At each end of a robot wrist's swing a steel dog runs into a buffer, which must shrug off the motor's push but give way in a crash.

Geometry, from the wrist's axis:
- Arc groove with round ends, 30 mm mean radius, 5.4 mm wide and 5.4 mm deep. The buffer lies against its end.
- The dog's nose is round and 5 mm wide.
- First contact should come 19.3 mm before the groove's end, measured along the arc.
- After contact the wrist can swing 3.6° further before the housings meet.

Demands:
- Hold 30 N m, the drive's peak, without being crushed along its length.
- Take up 4.3 J once, then be replaced.
- Nothing may stand out of the groove.

Two per robot, 2,400 a year.

30 N m at 30 mm radius is 1 kN. The buffer has to bear that and then yield at a few times as much, so I want a soft metal of known strength. Rubber would give under the motor alone.

The section is 4.6 x 5 mm, 23 mm². At 1 kN that is 43 MPa, well below the yield of half-hard 3003 aluminium, about 145 MPa. Only the flat end is dented slightly where the dog's round nose touches it. It starts to crush at 23 × 145 = 3.3 kN. Over 3.6°, which is 1.9 mm, that takes up about 6 J, a figure to be tested.

The buffer is 0.8 mm narrower than the groove because it thickens as it shortens. Losing 1.9 mm of its 19.3 mm length widens it to about 5.1 mm, so it does not jam. It also lies 0.4 mm below the face.

A flat arc, cut square at the dog's end and round at the groove's, is a plain laser job in 5 mm plate. The part is bonded in and can be prised out.

The part in build123d (millimetres):

```python
"""Wrist buffer."""

import math
from collections import namedtuple
from build123d import *

AXIS = (0, 0)


def polar(at, radius, angle):
    return (at[0] + radius * math.cos(math.radians(angle)), at[1] + radius * math.sin(math.radians(angle)))


def box(x0, x1, z0, z1):
    return [(x0, z0), (x1, z0), (x1, z1), (x0, z1)]


HAT_TURN = 22.5
Stop = namedtuple("Stop", "r angle dog width depth arc thick")      # radius; the dog's angle and its length along the groove; groove; buffer
J5_STOP = Stop(30, HAT_TURN, 10, 5.4, 5.4, 28, 5)


def turned_by(corners, angle):
    return [polar(polar(AXIS, u, angle), v, angle + 90) for u, v in corners]


BULGE = 0.8      # a buffer is so much narrower than its groove


def arc_slot(r, start, arc, width):
    return SlotArc(Edge.make_three_point_arc(*[polar(AXIS, r, start + arc * k / 2) for k in range(3)]), width)


stop = J5_STOP
square = True

half = (stop.width - BULGE) / 2
with BuildPart() as pad:
    with BuildSketch() as plan:
        lead = math.degrees((stop.dog / 2 + half) / stop.r)
        add(arc_slot(stop.r, -lead * square, stop.arc + lead * square, 2 * half))
        if square:
            Polygon(*turned_by(box(0, 2 * stop.r, -stop.dog / 2, stop.dog / 2), -lead), align=None, mode=Mode.SUBTRACT)
    extrude(plan.sketch, amount=stop.thick, dir=(0, 0, 1))

result = pad.part
```
